The last gear in a robot car's wheel drive must also protect the drive. It should carry 0.05 N m to the output shaft and let go at about 0.08 N m, either way, then hold again.

Datum: underside of the gear, on its axis.
- It turns on a fixed 1.5 mm steel pin. Below it on the same pin, another gear's nylon pinion, 3.75 mm across, ends at z = -0.2 and stops it from dropping further.
- Driving pinion: nylon, 8 teeth, module 0.4, 20°, shifted +0.4, at 6.6 mm centres, from z = -0.45 to 4.5. The ratio is 25 to 8.
- The shaft's stem, 3.8 mm across, starts at z = 4.4. It carries a nylon star from z = 10.8 to 12.0 with six teeth, 7.85 mm over the tips and 6.6 at the roots. The teeth are 0.8 mm wide at the tip, with flanks 30° from radial.
- The housing is flat at z = 4.6. Above that is a round room 10.3 mm across, up to z = 12.4.

Greased, indoors, 20,000 a year.

I let the gear itself be the spring. A sleeve rises from it, 6.7 mm inside and 8.7 outside, cut by six 0.9 mm slits into fingers. The star's teeth sit in the slits, which flare inward at the same 30° over their top 2 mm, so overload from either side lifts the fingers by 0.5 mm.

Over about 7 mm of finger that strains the root by 1.5 x 1.25 x 0.5 / 7² = 2 %. Acetal takes this repeatedly and runs well against nylon. But a sharp corner at the fingers' roots can double the strain there to about 4 %, which could crack them after repeated overloads. So each root has a 0.4 mm radius, inside the sleeve and along the slits, which keeps the peak near 1.25 x 2 = 2.5 %, and acetal takes that too. The outside corner stays sharp: lifting only presses on it, and the driving pinion passes close beside it. The fuller roots stiffen the fingers a little, so the release torque has to be measured on fingers with these radii. Lifted, the sleeve's end is about 9.6 mm across, inside the 10.3 mm room.

The 25 teeth are 4.4 mm wide. At 0.05 N m, 9.5 N on a tooth's tip gives 6 x 9.5 x 0.74 / (4.4 x 0.58²) = 28 MPa at its root. At 0.08 N m it is about 46 MPa. The release torque must be measured, since 0.12 N m would be too much for the teeth.

A ring-shaped core-out 2.8 mm deep thins the moulded hub. The bore has 0.05 mm of play.

The model, in CadQuery:

```python
"""Output gear. The last wheel, which turns on the output pin, and the overload clutch: a slit sleeve whose fingers hold the teeth of the shaft's star.
At about 0.08 N m, from either side, the teeth lift the fingers and click on to the next slits."""

from math import acos, cos, pi, radians, sin, tan
import cadquery as cq

FINE_DRAFT = 0.6
LEAD_IN = 0.3
STAGES = [(0.25, 7, 25), (0.3, 9, 35), (0.3, 10, 34), (0.4, 8, 25)]  # module, pinion, wheel: 148 to 1
PRESSURE_ANGLE, ROOT_ROUND = 20.0, 0.25  # the root's arc rises so many modules
WHEEL_TOOTH = (-0.4, 1.0, 1.1, 0.04)
GEAR_FACE = (0.9, 1.2, 2.0, 4.4)
GEAR_POCKET = (1.8, 3.2, 2.8)  # inner and outer radius, depth of the last wheel's core-out
OUTPUT_PIN_D = 1.5
GEAR_PIN_PLAY = 0.05
CLUTCH_FINGERS, CLUTCH_BORE, CLUTCH_D, CLUTCH_L = 6, 6.7, 8.7, 7.6
CLUTCH_SLIT, CLUTCH_FLARE, CLUTCH_FLANK = 0.9, 0.35, 30.0  # the slits flare inward, at the angle of the star's teeth
CLUTCH_FLARE_L = 2.0  # from the fingers' ends to below the star
CLUTCH_ROOT_R, CLUTCH_ROOT_SINK = 0.4, 0.03  # the rounds at the fingers' roots run a little into the gear's face


def lean(depth, draft=FINE_DRAFT):
    """How far a drafted wall leans over its depth."""
    return depth * tan(radians(draft))


def turned(profile):
    """A body of revolution about z through the points (radius, z)."""
    return cq.Workplane("XZ").polyline(profile).close().revolve(360, (0, 0, 0), (0, 1, 0))


def gear_outline(module, teeth, tooth):
    """Involute teeth with one tooth on +x and a full round in each root."""
    shift, addendum, dedendum, thinning = tooth
    alpha = radians(PRESSURE_ANGLE)
    pitch_r = module * teeth / 2
    base, root, tip = pitch_r * cos(alpha), pitch_r + module * (shift - dedendum), pitch_r + module * (shift + addendum)
    thick = pi / 2 + 2 * shift * tan(alpha) - thinning

    def flank(r, side, k):
        roll = acos(min(base / r, 1))
        angle = 2 * pi * k / teeth + side * (thick / teeth + tan(alpha) - alpha - tan(roll) + roll)
        return r * cos(angle), r * sin(angle)

    foot = root + module * ROOT_ROUND
    start = max(base, foot)
    middle = 0.7 * start + 0.3 * tip
    wire = cq.Workplane("XY").moveTo(*flank(start, -1, 0))
    for k in range(teeth):
        gap = 2 * pi * (k + 0.5) / teeth
        wire = (
            wire.threePointArc(flank(middle, -1, k), flank(tip, -1, k))
            .lineTo(*flank(tip, 1, k))
            .threePointArc(flank(middle, 1, k), flank(start, 1, k))
        )
        if foot < start:
            wire = wire.lineTo(*flank(foot, 1, k))
        wire = wire.threePointArc((root * cos(gap), root * sin(gap)), flank(foot, -1, k + 1))
        if foot < start:
            wire = wire.lineTo(*flank(start, -1, k + 1))
    return wire.close()


def wheel_outline(stage):
    module, _, teeth = STAGES[stage]
    return gear_outline(module, teeth, WHEEL_TOOTH)


def led_bore(d, mouth, floor):
    """The room of a bore along z, with a lead-in chamfer at its mouth."""
    inward = LEAD_IN if floor > mouth else -LEAD_IN
    return turned([(0, mouth), (d / 2 + LEAD_IN, mouth), (d / 2, mouth + inward), (d / 2, floor), (0, floor)])


def clutch_flank(r, grow=0.0):
    """The point at r along +x on the flank that a slit of the clutch and a tooth of the star share."""
    return r, CLUTCH_SLIT / 2 + grow + lean(CLUTCH_BORE / 2 + CLUTCH_FLARE - r, CLUTCH_FLANK)


def flare_outline(height):
    """The flared part of a slit, at a height above the gear's face."""
    grow = lean(height) / cos(radians(CLUTCH_FLANK))
    flank = [clutch_flank(inner - CLUTCH_FLARE, grow), clutch_flank(inner + 2 * CLUTCH_FLARE, grow)]
    return [(x, -y) for x, y in flank] + flank[::-1]


face, (hub, rim, deep), inner, outer = GEAR_FACE[3], GEAR_POCKET, CLUTCH_BORE / 2, CLUTCH_D / 2
top, floor = face + CLUTCH_L, face - 2 * CLUTCH_ROOT_SINK
half, foot, high = CLUTCH_SLIT / 2, face - CLUTCH_ROOT_SINK, CLUTCH_L + 1

# the room of one slit, rounded at the foot of both flanks
slit = (
    cq.Workplane("YZ")
    .workplane(offset=inner / 2)
    .polyline([(-half, foot), (half, foot), (half + lean(high), foot + high), (-half - lean(high), foot + high)])
    .close()
    .extrude(outer)
    .edges("|X and <Z")
    .fillet(CLUTCH_ROOT_R)
)
flare = (
    cq.Workplane("XY", origin=(0, 0, top - CLUTCH_FLARE_L))
    .polyline(flare_outline(CLUTCH_L - CLUTCH_FLARE_L))
    .close()
    .workplane(offset=CLUTCH_FLARE_L)
    .polyline(flare_outline(CLUTCH_L))
    .close()
    .loft(ruled=True)
)

# the sleeve, rounded inside its root, on a base within the gear
gear = (
    turned([
        (0, face - 1), (outer + lean(1), face - 1), (outer - lean(CLUTCH_L), top),
        (inner + lean(CLUTCH_L), top), (inner, floor), (0, floor)])
    .edges(cq.selectors.NearestToPointSelector((0, 0, floor)))
    .fillet(CLUTCH_ROOT_R)
)
for k in range(CLUTCH_FINGERS):
    angle = 360 / CLUTCH_FINGERS * k
    gear = gear.cut(slit.rotate((0, 0, 0), (0, 0, 1), angle)).cut(flare.rotate((0, 0, 0), (0, 0, 1), angle))

gear = (
    gear.union(wheel_outline(3).extrude(face))
    .cut(turned([(hub, 0), (rim, 0), (rim - lean(deep), deep), (hub + lean(deep), deep)]))
    .cut(led_bore(OUTPUT_PIN_D + GEAR_PIN_PLAY, 0, face))
)

result = gear
```
